At the far end of a linear axis a taut cover band, 170 wide and 1 thick, hooks over a sprung bar and creeps lengthwise as it warms. A guard must keep that hook from lifting without gripping it. Measured from the end plate's inner top edge, the plate is 210 wide and 15 thick with M4 threads at ±96 in the middle of its thickness; the band's top lies 0.3 lower, and its hook ends 3 inward, with the bend beginning 5.5 inward. A payload plate may pass 7.6 above, and a moving cable rises 20 inward of the edge. The hall is dry, and 200 guards are made a year.

Holding down without clamping is the whole task, and the end plate already solves half of it: a flat strip screwed to its top stays 0.3 above the band. So no step or spacer is needed, and the part is a plain laser-cut strip of 5052-H32, tumbled and anodised.

It is 210 long, to match the plate, and 25 wide. Fifteen of that lies on the plate, flush with its outer face. The other 10 reaches inward over the hook and its bend, with 4.5 to spare, and stops well short of the moving cable.

Two 4.5 holes at ±96 match the plate's threads. The screws stand 10.5 beyond the end of the hook, so the band creeps clear of them. The strip is 3 thick. With a button head of 2.2 on top it stands 5.2 high, which leaves 2.4 under the payload plate.

CAD program (FreeCAD, mm):

```python
"""Cover guard.

Its underside is z = 0 and its screws lie on y = 0; the end plate's inner top edge is at y = -7.5, and inward is -y.
"""

import FreeCAD as App
import Part
from FreeCAD import Vector

CLEAR = {2: 2.4, 3: 3.4, 4: 4.5, 5: 5.5, 6: 6.6}
WIDTH = 210
PROFILE_R = 0.5
END_T = 15
CLAMP_T = 3
CLAMP_SCREW = 4
CLAMP_SCREW_X = (-96, -53, 0, 53, 96)
GUARD_W = 25
GUARD_SCREW_X = CLAMP_SCREW_X[::4]
width = GUARD_W
screws = GUARD_SCREW_X

strip = Part.makeBox(WIDTH, width, CLAMP_T, Vector(-WIDTH / 2, END_T / 2 - width, 0))
corners = [e for e in strip.Edges if abs(e.CenterOfMass.z - CLAMP_T / 2) < 1e-6]
strip = strip.makeFillet(PROFILE_R, corners)
holes = [Part.makeCylinder(CLEAR[CLAMP_SCREW] / 2, CLAMP_T + 2, Vector(x, 0, -1)) for x in screws]
strip = strip.cut(holes)

result = strip
Part.show(result)
```
